Rubber flaps close the front and rear of a mower's deck, and something has to clamp each one evenly against its steel skirt. The flap is 3 mm thick and 550 wide, and is slit from below up to 9 mm under its bolt line. Eleven M6 × 12 bolts at 50 mm pitch go through it into 6 mm of thread. At the rear, where there is least room, the skirt's flat band is 20 mm high, with the bolts 9 mm above its lower edge. Stones and wet grass strike the flap all day. Each machine has two, so 600 a year.

Bolt heads alone could pull through the rubber and let it gape between bolts, so a steel strip spreads their force. It is 18 mm high and centred on the bolts. Its lower edge thus lies level with the tops of the slits, and each section of flap bends freely just below the clamp. The strip also stays on the flat of the skirt.

The bolts allow 12 − 6 − 3 = 3 mm, and 3 mm S235 sheet fills that. At 540 mm long it ends 5 mm inside the flap at each side, so its whole length bears on rubber and no steel corner stands out past the flap's ends.

The eleven holes are 6.6 mm, which forgives small errors of pitch over 500 mm. It is a plain laser blank with 2 mm corners. The outer edges are broken by 0.3 mm, since hands meet them when a flap is changed, and the strip is painted.

The part in build123d (millimetres):

```python
"""Flap strip."""

from build123d import *

SHEET_T = 3
EDGE_BREAK = 0.3  # on the large plates and covers that a hand meets; small pieces are tumbled
CLEAR = {3: 3.4, 4: 4.5, 5: 5.5, 6: 6.6, 8: 9, 10: 11, 12: 13}  # clearance holes, ISO 273
FLAP_W = 550
FLAP_BOLTS = 11
FLAP_PITCH = 50
STRIP_W = 18


def cut_edges(sheet, t):
    """The square edges along the cuts of a sheet t thick, on both of its faces."""
    normals = {}
    for face in sheet.faces():
        for edge in face.edges():
            normals.setdefault(edge, []).append(face.normal_at(edge @ 0.5))
    return [edge for edge, meeting in normals.items() if meeting[0].dot(meeting[-1]) < 0.5 and abs(edge.length - t) > 0.1]


FLAP_HOLES = [(k - (FLAP_BOLTS - 1) / 2) * FLAP_PITCH for k in range(FLAP_BOLTS)]
dressed = True
hole = CLEAR[6]
dressed = dressed

with BuildPart() as part:
    with BuildSketch():
        RectangleRounded(FLAP_W - 10, STRIP_W, 2)
    extrude(amount=SHEET_T)
    if dressed:
        chamfer(cut_edges(part.part, SHEET_T), EDGE_BREAK)
    with Locations(*[(y, 0) for y in FLAP_HOLES]):
        Hole(hole / 2)

result = part.part
```
